Cover the left wheel drive of a robot vacuum and hold its swinging arm down. Datum: machine centre, floor z 0, nose −y.

- Pivot: along x at y −21, z 29. Journals are 28 across at x 78 and a 4 mm pin at x 117 to 119; the base has the lower halves.
- Wheel: axle at y 25.5, z 31, under a guard of radius 33. The arm drops 22°.
- Up-stop: a boss on the arm, top at y 33.3, z 49.6, x 101 to 116; 13 N.
- Down-stop: a 3 mm finger on the arm, pointing up from the pivot, x 92 to 108, swinging from 11° ahead of upright to 11° behind.
- Spring: 3.3 N, anchored at x 106.8, y 34, z 62.4. It pulls rearward on a hook at the finger's top, x 105.6 to 108, which reaches y −31.8 with the wheel up.
- Drop switch, 20 x 10 x 6.4, centred at (90.5, −8.2), is pressed by the finger. Its two 2.4 mm holes are 9.5 apart along x, 2.1 behind its middle.
- Base: rim z 22; 6.4 mm screw bosses end at z 23.5, at (73, −39), (123.5, 0), (73, 46).

It goes on from above, past a 24.4 mm motor on the pivot axis. Ceiling z 68. Keep dust out; the fan blows filtered air into the case round the cover. 50,000 a year.

One moulded ABS cover does it all: dust cover, bearing caps, both stops, spring anchor and switch seat. The wall is an even 1.6 mm.

It comes straight down, so the upper bearing halves are notches open below. Sockets in the ears fit the base's bosses. The two near the pivot have only 0.1 mm of play, to line up the bearing halves; the rear one has 0.4 so that it doesn't fight them.

A rib under the roof meets the arm's boss and takes the 13 N. The two ears nearest that load have gussets 10 mm high. The finger passes through a window in the roof, whose rear end stops the drop at 22°. With the wheel up, about 17 x 10 mm of it stays open behind the finger, so the cover isn't dust-tight: dust stays out there only while the fan runs and its air leaves through the window. The fan must therefore run whenever the wheels turn.

The roof is flat at z 55 and carries the switch on a peg and a screw boss, and the spring's hook with a brace ahead of it. Over the wheel the roof follows an arch of 33.8 mm inside radius, 0.8 clear of the guard. A small window under the hook lets the core form it without a slide. Drafted like its other sides, the hook's back would widen toward the roof and lock that core by 0.14 mm. So this face leans the other way: from the lip down to the roof it runs 0.14 mm forward. Under the lip the core is 0.2 mm wider than the lip on each side, so that it forms the whole back.

The model, in CadQuery:

```python
"""Left hood."""

import math
import cadquery as cq

WALL = 2
THIN = 1.6
RIB = 1.2
RIB_DRAFT = 0.75
CLEAR = 3.2
BOSS = 6.4
SMALL_PILOT = 1.8
SMALL_BOSS = 4.8
SIDES = (1, -1)  # left, right
RADIUS = 145
HEIGHT = 77
MOTOR_D = 24.4
TYRE_D = 62
PIVOT_Y, PIVOT_Z, ARM, DROP, CASE_SEAM = -21, 29, 46.5, 22, 108
CASE_SCREWS = ((21.6, -11.5), (59.1, -11.7), (55, 15), (8, 19.2))
CASE_BOSS = 6.6
SLEEVE_R = 14
FINGER_T = 3
FINGER_END = -16
HOOK_R = 34
HOOK_W = 2.4
HOOD_X, HOOD_STEP_X, HOOD_OUT_X, HOOD_FRONT, HOOD_STEP_Y, HOOD_REAR = 78.2, 103.8, 118.6, -38.4, 45, 61.2
HOOD_RIM, HOOD_ROOF, HOOD_ARCH, PIN_ROOM_X = 22, 55, 35.4, 119.7
HOOD_SCREWS, EAR_W, EAR_SOCKET, GUSSET_H = ((73, -39), (123.5, 0), (73, 46)), 9, 1.5, 10
SWITCH_AT = (90.5, -8.2)
SWITCH_HOLES = (9.5, 2.1)
ARM_SPRING_X, ARM_SPRING_SPAN = CASE_SEAM - HOOK_W / 2, 61.5  # between the middles of its two pegs


def tan(angle):
    return math.tan(math.radians(angle))


def polar(radius, angle, centre=(0, 0)):
    return centre[0] + radius * math.cos(math.radians(angle)), centre[1] + radius * math.sin(math.radians(angle))


def bearing(start, end):
    return math.degrees(math.atan2(end[1] - start[1], end[0] - start[0]))


def spots(centre, angle, points):
    """Points of a frame that is turned about its centre."""
    return [polar(v, angle + 90, polar(u, angle, centre)) for u, v in points]


RIDE = math.degrees(math.asin((TYRE_D / 2 - PIVOT_Z) / ARM))
AXLE_Y, AXLE_Z = polar(ARM, RIDE, (PIVOT_Y, PIVOT_Z))
HOOK = polar(HOOK_R, 90 + DROP / 2, (PIVOT_Y, PIVOT_Z))
ANCHOR = (HOOK[0] + ARM_SPRING_SPAN, HOOK[1])
HOOD_SEAT = HOOD_RIM + EAR_SOCKET
ARM_STOP = spots((PIVOT_Y, PIVOT_Z), RIDE, CASE_SCREWS)[2]


def block(x0, x1, y0, y1, start, end, draft=0):
    """A block from start, where it has its size, to end. A draft narrows it on the way, a negative one widens it."""
    if draft < 0:
        grow = abs(end - start) * tan(-draft)
        return block(x0 - grow, x1 + grow, y0 - grow, y1 + grow, end, start, -draft)
    return (
        cq.Workplane("XY", origin=((x0 + x1) / 2, (y0 + y1) / 2, start))
        .rect(abs(x1 - x0), abs(y1 - y0))
        .extrude(end - start, taper=draft)
    )


def centred(width, length, at, start, end, draft=0):
    x, y = at
    return block(x - width / 2, x + width / 2, y - length / 2, y + length / 2, start, end, draft)


def lathe(*profile, at=((0, 0),)):
    """Revolves a profile of (radius, z) about an upright axis at each point."""
    solid = cq.Workplane("XZ").polyline(profile).close().revolve(360, (0, 0, 0), (0, 1, 0)).val()
    return cq.Workplane("XY").pushPoints(at).eachpoint(lambda place: solid.moved(place))


def bosses(points, diameter, root, top, draft=RIB_DRAFT):
    """Round bosses that have their diameter at the top and thicken toward the root."""
    return lathe((0, root), (diameter / 2 + abs(top - root) * tan(draft), root), (diameter / 2, top), (0, top), at=points)


def holes(points, diameter, mouth, end, lead=0.0):
    """Straight holes, with a lead-in chamfer at the mouth."""
    entry = [(diameter / 2 + lead, mouth), (diameter / 2, mouth + math.copysign(lead, end - mouth))] if lead else [(diameter / 2, mouth)]
    return lathe((0, mouth), *entry, (diameter / 2, end), (0, end), at=points)


def cored(points, diameter, mouth, end, lead=0.3):
    """Deep holes, which narrow from the mouth so that their pins draw."""
    far = diameter / 2 - (abs(end - mouth) - lead) * tan(RIB_DRAFT)
    return lathe((0, mouth), (diameter / 2 + lead, mouth), (diameter / 2, mouth + math.copysign(lead, end - mouth)),
                 (far, end), (0, end), at=points)


def hood_block(inset=0.0):
    """The hood's stepped outline, drafted: a wide front block and a narrower one that reaches the rear."""
    x0, x1, x2 = HOOD_X + inset, HOOD_STEP_X - inset, HOOD_OUT_X - inset
    y0, y1, y2 = HOOD_FRONT + inset, HOOD_STEP_Y - inset, HOOD_REAR - inset
    corner, low = 2.6 - inset, HOOD_RIM - inset

    def rounded(right, front, rear):
        return (
            cq.Workplane("XY", origin=((x0 + right) / 2, (front + rear) / 2, low))
            .placeSketch(cq.Sketch().rect(right - x0, rear - front).vertices().fillet(corner))
            .extrude(HEIGHT - low, taper=RIB_DRAFT)
        )

    return rounded(x2, y0, y1).union(rounded(x1, 0, y2))


def hood_body(w):
    """The hood as a full solid (w = 0), or the room that a wall of w leaves in it."""
    low, arch = HOOD_RIM - w, HOOD_ARCH - w
    front, rear = HOOD_FRONT - 1 + w, HOOD_STEP_Y + 1 - w
    flat = (
        cq.Workplane("YZ")
        .polyline([(front, 0), (rear, 0), (rear, HOOD_ROOF - w), (front, HOOD_ROOF - w)])
        .close()
        .extrude(RADIUS)
        .edges("|X and >Z and >Y")
        .fillet(6 - w)
        .edges("|X and >Z and <Y")
        .fillet(9 - w)
    )
    skirt = (
        cq.Workplane("YZ")
        .polyline([(AXLE_Y, 0), (AXLE_Y + arch + 0.6, 0), (AXLE_Y + arch, AXLE_Z), (AXLE_Y, AXLE_Z)])
        .close()
        .extrude(RADIUS)
    )
    wheel_bay = (
        cq.Workplane("YZ")
        .center(AXLE_Y, AXLE_Z)
        .circle(arch)
        .extrude(RADIUS)
        .union(skirt)
        .intersect(block(0, HOOD_STEP_X - w, -RADIUS, RADIUS, low, HEIGHT, RIB_DRAFT))
    )
    return flat.union(wheel_bay).intersect(hood_block(w))


def finger_window():
    """What the arm's finger sweeps; its rear end stops the arm's drop."""
    rear = spots((PIVOT_Y, PIVOT_Z), 90 - DROP / 2, [(radius, -FINGER_T / 2) for radius in (22, 32)])
    start, end = CASE_SEAM + FINGER_END - 0.6, CASE_SEAM + 0.6
    return (
        cq.Workplane("YZ", origin=(start, 0, 0))
        .polyline([*rear, *[(HOOK[0] - FINGER_T / 2, z) for _, z in reversed(rear)]])
        .close()
        .extrude(end - start)
    )


def hook_window():
    """It lets the hood come straight down over the finger's hook."""
    return block(CASE_SEAM - HOOK_W - 0.6, CASE_SEAM + 0.6, HOOK[0] - 5, HOOK[0], HOOD_ROOF - 3, HOOD_ROOF)


def ear(x, y):
    """A tab from a screw to the hood's wall."""
    end = (HOOD_X if x < HOOD_X else HOOD_OUT_X, max(y, HOOD_FRONT + 1.5))
    return (
        cq.Workplane("XY", origin=((x + end[0]) / 2, (y + end[1]) / 2, HOOD_RIM))
        .slot2D(math.dist((x, y), end) + EAR_W, EAR_W, bearing((x, y), end))
        .extrude(HOOD_SEAT + WALL - HOOD_RIM, taper=RIB_DRAFT)
    )


def gussets(x, y):
    """Two webs from a hood's ear up its wall."""
    wall, inward = (HOOD_X, 1) if x < HOOD_X else (HOOD_OUT_X, -1)
    root, tip, foot = wall + inward * THIN / 2, x - inward, HOOD_SEAT + WALL
    left, right = [
        block(root, tip, y + side * (EAR_W / 2 - 0.1), y + side * (EAR_W / 2 - 0.1 - RIB), foot, foot + GUSSET_H, RIB_DRAFT)
        for side in SIDES
    ]
    slope = (
        cq.Workplane("XZ", origin=(0, y, 0))
        .polyline([(root, foot), (tip, foot), (wall, foot + GUSSET_H), (root, foot + GUSSET_H)])
        .close()
        .extrude(EAR_W, both=True)
    )
    return left.intersect(slope).union(right.intersect(slope))


def bearing_notch(radius, start, end):
    """A round seat at the pivot, open downward and 0.3 wider on each side at z = 0."""
    lean = math.degrees(math.asin(0.3 / PIVOT_Z))
    pivot, foot = (PIVOT_Y, PIVOT_Z), (PIVOT_Y, 0)
    return (
        cq.Workplane("YZ", origin=(start, 0, 0))
        .moveTo(*polar(radius + 0.3, lean, foot))
        .lineTo(*polar(radius, lean, pivot))
        .threePointArc((PIVOT_Y, PIVOT_Z + radius), polar(radius, 180 - lean, pivot))
        .lineTo(*polar(radius + 0.3, 180 - lean, foot))
        .close()
        .extrude(end - start)
    )


def anchor_window():
    """The core's end under the lip of the spring's hook, 0.2 wider than the lip on each side."""
    y = ANCHOR[0] + FINGER_T / 2
    # it widens downward, so that the core draws
    return block(ARM_SPRING_X - HOOK_W / 2 - 0.2, ARM_SPRING_X + HOOK_W / 2 + 0.2, y, y + 2.2,
                 ANCHOR[1] + 3, HOOD_ROOF - 3, -RIB_DRAFT)


def make_left_hood():
    (y, z), (switch_x, switch_y) = ANCHOR, SWITCH_AT
    peg, screw = [(switch_x + side * SWITCH_HOLES[0] / 2, switch_y + SWITCH_HOLES[1]) for side in SIDES]
    motor = centred(2 * HOOD_X, MOTOR_D + 1.2, (0, PIVOT_Y), HOOD_RIM, HOOD_SEAT + WALL, -RIB_DRAFT)
    part = hood_body(0)
    for point in HOOD_SCREWS:
        part = part.union(ear(*point).cut(motor))  # they pass the motor on the way down
    for point in HOOD_SCREWS[1:]:
        part = part.union(gussets(*point))  # these two ears carry the wheel's load
    part = (
        part.union(block(HOOD_OUT_X - 1, PIN_ROOM_X + 1.4, PIVOT_Y - 4, PIVOT_Y + 4, HOOD_RIM, PIVOT_Z + 4, RIB_DRAFT))
        .cut(hood_body(THIN))
        # The robot's weight stands on this rib, over the gear case's rear boss
        .union(block(HOOD_STEP_X - THIN, HOOD_OUT_X - 1, ARM_STOP[0] - 1, ARM_STOP[0] + 1,
                     HOOD_ROOF - 1, ARM_STOP[1] + CASE_BOSS / 2, RIB_DRAFT))
        # Upper halves of the arm's bearings; the outer one traps the pin
        .cut(bearing_notch(SLEEVE_R + 0.2, HOOD_X - 1, HOOD_X + 3))
        .cut(bearing_notch(2.1, HOOD_OUT_X - 3, PIN_ROOM_X))
        .cut(finger_window())
        .cut(hook_window())
        # The spring's hook with its brace, and the drop switch's peg and boss
        .union(centred(HOOK_W, FINGER_T, (ARM_SPRING_X, y), z + 4.5, HOOD_ROOF - 1, -RIB_DRAFT))
        .union(centred(HOOK_W, 4, (ARM_SPRING_X, y + FINGER_T / 2), z + 3, z + 4.5))
        .union(centred(THIN, 20, (ARM_SPRING_X, y - 10.5), HOOD_ROOF - 1, z - 3.2, RIB_DRAFT))
        .cut(anchor_window())
        .union(bosses([peg], 2.2, HOOD_ROOF, HOOD_ROOF + 3))
        .union(bosses([screw], SMALL_BOSS, HOOD_ROOF - 1, HOOD_ROOF - 7))
        .cut(cored([screw], SMALL_PILOT, HOOD_ROOF, HOOD_ROOF - 7))
        # Sockets on the chassis's bosses: the two by the pivot line up the halves of the bearings, and the rear one has play
        .cut(holes(HOOD_SCREWS[:2], BOSS + 0.1, HOOD_RIM, HOOD_SEAT, 0.3))
        .cut(holes(HOOD_SCREWS[2:], BOSS + 0.4, HOOD_RIM, HOOD_SEAT, 0.2))
        .cut(holes(HOOD_SCREWS, CLEAR, HOOD_SEAT, HOOD_SEAT + WALL))
    )
    return part


result = make_left_hood()
```
